When firefighters uncouple the hose from our drone, its metal coupling drops on concrete and is dragged about. Give it a bumper that is easy to see in smoke and stays on for good.

The coupling's body is 52 mm across and ends in a flat shoulder. Behind that, toward the hose, comes a plain step, 44 mm across and 14 mm long, and then the hose's crimped ferrule, 38 mm across. The bumper goes on from the hose side before the hose is fitted. It should hold the body clear of flat ground and must not snag when the hose is pulled backwards. Expect falls from waist height, water and grit. We need 50 a year.

A ring round the 44 mm step is the simplest bumper, as the coupling's shoulder backs it from one side. Its rim is 72 mm across, so it stands 10 mm proud of the 52 mm body and meets flat ground first.

The rim is 6 mm wide and lies against the shoulder. From there the outside falls away in two slopes to 44 mm, which ride over edges when the hose is dragged backwards. At 22 mm long, the ring also covers the first 8 mm of the ferrule. Cut square at 52 mm, with the step's bore carried right through, its end would stand 7 mm proud of the ferrule, 3.2 mm of that an open gap, and could catch on a stair or a grating.

So the last slope runs down to 44 mm, and from 14.5 mm behind the shoulder the bore narrows to 41 mm, which still takes the ferrule at its 40 mm before crimping and leaves 1.5 mm of wall at the end. After crimping, a bead of sealant smoothed to a slope covers the last 3 mm down to the ferrule.

Round the step the bore is 44.4 mm, which leaves 0.2 mm all round for adhesive, with a small lead-in at the shoulder end. The wall there is never under 4.3 mm, measured radially.

PA12 is tough and gives a little under a blow, where metal would pass it on. Sintering suits 50 a year without a mould, and the ring is dyed orange-red. The waist-high drop is still to be tested.

The part in build123d (millimetres):

```python
"""Coupling guard."""

from build123d import *

LEAD_IN = 0.5
COUPLING_D = 52
COUPLING_STEP_D = 44
COUPLING_STEP_L = 14
FERRULE_D = 38
FERRULE_CRIMP = 2  # on the diameter
GUARD_RING_D = 72


def outline(points, radii=None, mode=Mode.ADD):
    """A polygon in the current sketch; radii: {number of a corner: its radius}."""
    face = Face(Wire.make_polygon(points))
    for k, radius in (radii or {}).items():
        face = face.fillet_2d(radius, [face.vertices().sort_by_distance((*points[k], 0))[0]])
    add(face if face.normal_at().Z > 0 else -face, mode=mode)


def turned(profile):
    """Revolves a half section of (radius, z) points about z, in the current part."""
    with BuildSketch(Plane.XZ) as section:
        outline(profile)
    revolve(section.sketch, Axis.Z)


inside = COUPLING_STEP_D / 2 + 0.2
mouth = (FERRULE_D + FERRULE_CRIMP + 1) / 2  # takes the ferrule before it is crimped
ledge = COUPLING_STEP_L + 0.5  # clears the end of the step
with BuildPart() as guard:
    turned([(inside, LEAD_IN), (inside + LEAD_IN, 0), (GUARD_RING_D / 2, 0), (GUARD_RING_D / 2, 6), (COUPLING_D / 2 + 2, 12), (COUPLING_STEP_D / 2, 22),
            (mouth, 22), (mouth, ledge), (inside, ledge)])

result = guard.part
```
